This part joins a vacuum cup to a robot's holder and carries the air between them. Measure down from the holder's flat face, which is 24 mm across.

- Holder: M10 x 1.5 female thread, usable 9 mm deep, with an O-ring in a recess 14 mm across and 1.5 mm deep at its mouth. Tightened to 5 N m by a common spanner.
- Cup's screw: its collar face, 15 mm across, lies at 19 mm. From it an M10 x 1 male thread rises 13.5 mm, with a 6.2 mm air bore right through the screw. It is tightened to 5 N m against your part and locked and sealed for good with anaerobic resin.
- Cup's rubber neck: its top lies at 14.3 mm and must not be pressed. Its 12.6 mm hole runs down to the collar and should seal on your part.

The lip, 39 mm down, takes 275 N of pull or 148.5 N sideways. Keep the air passage at 5 mm or more and the mass under 20 g. We make 5,000 a year.

The mass limit rules out steel: the part's 5.5 cm³ would weigh 43 g, against 15 g in aluminium 6061-T6. Drawn 22 mm hexagon bar brings its own spanner flats, so turning, drilling and threading do the rest. Clear anodising finishes it. Anaerobic resin cures slowly and weakly on an anodised surface, so brush the resin's activator on the M10 x 1 thread before the cup's screw goes in.

The stud is 8 mm long, inside the holder's 9 mm. Its 5.5 mm bore leaves 26.5 mm² at the 8 mm relief, or 94 MPa at the 2.5 kN that 5 N m gives.

A flat shoulder 21.8 mm across seats round the O-ring. It opens at about 9.6 N m; the side load brings 148.5 N × 39 mm = 5.8 N m.

The hexagon is 14 mm high, so its underside clears the neck by 0.3 mm. Below it a 13 mm spigot, 5 mm long, stretches the neck hole by 0.2 mm a side and seats on the collar. A short taper leads it in. The M10 x 1 thread runs 15 mm deep, so the screw can't bottom.

CAD program (build123d, mm):

```python
"""Fitting, stud up: z = 0 is the underside of the hexagon, and the holder's face lies at z = 14."""

from math import radians, tan
from build123d import *

HEX_AF = 22  # DIN 475 spanner size
HEX_CORNERS = 25
HEX_H = 14
HEX_FACE_D = 21.8
HEX_CHAMFER = 30
STUD_D = 10  # M10 x 1.5, ISO 261; 5 N m; the shoulder seats metal to metal round the holder's O-ring and takes the bending
STUD_PITCH = 1.5
STUD_L = 8  # a short port stud: its thread still bears more than its hollow relief
STUD_RELIEF_D = 8
STUD_RELIEF_R = 0.8
RELIEF_PITCHES = 2  # width of a thread's relief
TIP_PITCHES = 0.8  # chamfer at a thread's tip, to below its root
BORE_D = 5.5
SPIGOT_D = 13  # reaches into the neck; its end is the seat for the screw's collar
SPIGOT_L = 5
SPIGOT_ROOT = 0.5
SPIGOT_LEAD = 0.4  # lead-in for the neck, a side
SPIGOT_LEAD_L = 1.5  # leaves room at the hole's floor, so that the seat pinches nothing
TAP_DEPTH = 15  # from the spigot's end
TAP_DRILL_DEPTH = 16.5
TAP_MOUTH_D = 10.2  # lead-in for the screw
DRILL_POINT = 140
SCREW_D = 10  # M10 x 1, ISO 261; 5 N m, locked and sealed for good
SCREW_PITCH = 1
HEX_DROP = (HEX_CORNERS - HEX_FACE_D) / 2 * tan(radians(HEX_CHAMFER))
FITTING_H = HEX_H + STUD_L
TAP_DRILL_D = SCREW_D - SCREW_PITCH


def corners(sketch, *points):
    """The corners of a sketch at these points."""
    return [sketch.vertices().sort_by_distance((*point, 0))[0] for point in points]


def threaded_end(d, pitch, relief_d, shoulder, tip):
    """Outline (r, z) of a thread from shoulder to tip: its relief, and a 45 degree chamfer at each end."""
    step, lead = (d - relief_d) / 2, TIP_PITCHES * pitch
    start = shoulder + RELIEF_PITCHES * pitch
    return [(relief_d / 2, shoulder), (relief_d / 2, start - step), (d / 2, start), (d / 2, tip - lead), (d / 2 - lead, tip)]


stud = threaded_end(STUD_D, STUD_PITCH, STUD_RELIEF_D, HEX_H, FITTING_H)
spigot = [(SPIGOT_D / 2 - SPIGOT_LEAD, -SPIGOT_L), (SPIGOT_D / 2, SPIGOT_LEAD_L - SPIGOT_L), (SPIGOT_D / 2, 0)]
length = SPIGOT_L + FITTING_H
cone = (TAP_DRILL_D - BORE_D) / 2 / tan(radians(DRILL_POINT / 2))
with BuildPart() as fitting:
    # Turned outline: spigot, chamfered body, mounting shoulder and stud
    with BuildSketch(Plane.XZ) as outline:
        Polygon((0, -SPIGOT_L), *spigot, (HEX_FACE_D / 2, 0), (HEX_CORNERS / 2, HEX_DROP), (HEX_CORNERS / 2, HEX_H - HEX_DROP),
                (HEX_FACE_D / 2, HEX_H), *stud, (0, FITTING_H), align=None)
        fillet(corners(outline, stud[0]), STUD_RELIEF_R)
        fillet(corners(outline, spigot[-1]), SPIGOT_ROOT)
    revolve(axis=Axis.Z)
    # Spanner flats
    with BuildSketch(Plane.XY.offset(-SPIGOT_L)):
        RegularPolygon(HEX_AF / 2, 6, major_radius=False)
    extrude(amount=length, mode=Mode.INTERSECT)
    # Air bore, and below it the tapped hole for the retaining screw
    with BuildSketch(Plane.XZ):
        with Locations((0, -SPIGOT_L)):
            Polygon((0, 0), (TAP_MOUTH_D / 2, 0), (SCREW_D / 2, (TAP_MOUTH_D - SCREW_D) / 2), (SCREW_D / 2, TAP_DEPTH),
                    (TAP_DRILL_D / 2, TAP_DEPTH), (TAP_DRILL_D / 2, TAP_DRILL_DEPTH), (BORE_D / 2, TAP_DRILL_DEPTH + cone),
                    (BORE_D / 2, length), (0, length), align=None)
    revolve(axis=Axis.Z, mode=Mode.SUBTRACT)

result = fitting.part
```
